- A keyboard tray turns on a single pivot under its middle. This part joins the tray to the pivot's boss.
- Datum: the pivot axis, on the tray's underside.
- Above: a tray of 2 mm steel sheet, 390 × 152, with a 22 mm hole on the axis.
- Below: a steel boss, 28 outside and 21 inside.
- The pivot's screw and its 20 mm spring washers go in from above, through tray and boss.
- Load: a hand leaning with 100 N on the tray's end, 195 from the axis.
- It must stay hidden under the tray.
- 60 a year.

On its own, the thin sheet would take the whole leaning moment round a 28 mm ring. The plate spreads it over 200 × 70 mm, well inside the tray's outline.

It is laser-cut from 6 mm S235, because it is welded to a steel boss on one side and a steel tray on the other. The three are then coated together.

The moment is 100 N × 195 mm = 19.5 N m. The weakest section runs through the central hole: (70 − 21) × 6²/6 = 294 mm³, which gives 66 MPa. That is less than a third of the steel's yield strength.

The hole is 21 mm, the same as the boss's bore, so the 20 mm washers pass. The corners have a 10 mm radius. Nothing is bent, drilled or tapped.

CAD program (FreeCAD, mm):

```python
"""Tray plate."""

import FreeCAD as App
import Part
from FreeCAD import Vector


def drill(shape, diameter, depth):
    return shape.cut(Part.makeCylinder(diameter / 2, depth, Vector(0, 0, -depth)))


def slab(width, height, radius, z0, z1):
    """A rounded rectangle from z0 to z1."""
    box = Part.makeBox(width, height, z1 - z0, Vector(-width / 2, -height / 2, z0))
    corners = [e for e in box.Edges if abs(e.Vertexes[0].Z - e.Vertexes[-1].Z) > 1e-6]
    return box.makeFillet(radius, corners)


PIVOT_ROOM = 21
TRAY_PLATE_T = 6

plate = slab(200, 70, 10, -TRAY_PLATE_T, 0)
plate = drill(plate, PIVOT_ROOM, TRAY_PLATE_T)

result = plate
Part.show(result)
```
